A vehicle's open cargo basket needs two of these, one for each end, so 200 a year. Take the basket's middle as x = 0, y = 0, with heights from the ground. The part forms the end's top rail, 511 mm high at x = 270, and also carries the side edges of the floor sheet, whose underside is 407 mm high, back to x = 0, where it meets its twin. Five upright 10 mm tubes at y = 0, ±78 and ±156 are welded under the rail at 506 mm. Separate side rails run at y = ±252. When the vehicle brakes, 110 kg of boxes lean on the end with 650 N, and a strap is hooked round the rail. It lives outdoors.

One bent tube can be rail, corner posts and floor edges at once, which saves four welded corners. I use S355 tube, 10 x 1 mm, bent on a mandrel bender and welded to its neighbours. The whole basket is painted after welding, as bare steel would rust outdoors.

The top rail runs 468 mm between the posts' centres. The posts drop 109 mm to a centre height of 402 mm, so the tube's top meets the floor sheet. Each lower leg then runs 270 mm in to the basket's middle. All four bends have the same 18 mm radius, so one former does them. The posts stand at y = ±234, inside the side rails.

The braking load spreads over the two posts and five uprights, 93 N each. At the rail's full height that bends a post with 93 N x 109 mm on 58 mm³, or 175 MPa, about half of the steel's yield.

CAD program (FreeCAD, mm):

```python
"""End frame."""

import FreeCAD as App
import Part
from FreeCAD import Vector
import math

TUBE_D, TUBE_R = 10, 18
TUBE_WALL = 1
BASKET_TOP = 511
CROSS_Z = 392
LONG_Z = CROSS_Z + TUBE_D
END_X = 270
END_Y = 234
END_FRAME = [
    Vector(0, -END_Y, LONG_Z),
    Vector(END_X, -END_Y, LONG_Z),
    Vector(END_X, -END_Y, BASKET_TOP),
    Vector(END_X, END_Y, BASKET_TOP),
    Vector(END_X, END_Y, LONG_Z),
    Vector(0, END_Y, LONG_Z),
]
corners = END_FRAME
wall = TUBE_WALL

# Centre line: straight runs joined by right-angle bends
edges = []
start = corners[0]
for before, corner, after in zip(corners, corners[1:], corners[2:]):
    u = (before - corner).normalize()
    v = (after - corner).normalize()
    bend_start = corner + u * TUBE_R
    bend_mid = corner + (u + v) * (TUBE_R * (1 - math.sqrt(0.5)))
    bend_end = corner + v * TUBE_R
    edges.append(Part.LineSegment(start, bend_start).toShape())
    edges.append(Part.Arc(bend_start, bend_mid, bend_end).toShape())
    start = bend_end
edges.append(Part.LineSegment(start, corners[-1]).toShape())
path = Part.Wire(edges)


def sweep_circle(radius):
    circle = Part.Circle(corners[0], corners[1] - corners[0], radius)
    return path.makePipeShell([Part.Wire(circle.toShape())], True, False)


tube = sweep_circle(TUBE_D / 2).cut(sweep_circle(TUBE_D / 2 - wall))

result = tube
Part.show(result)
```
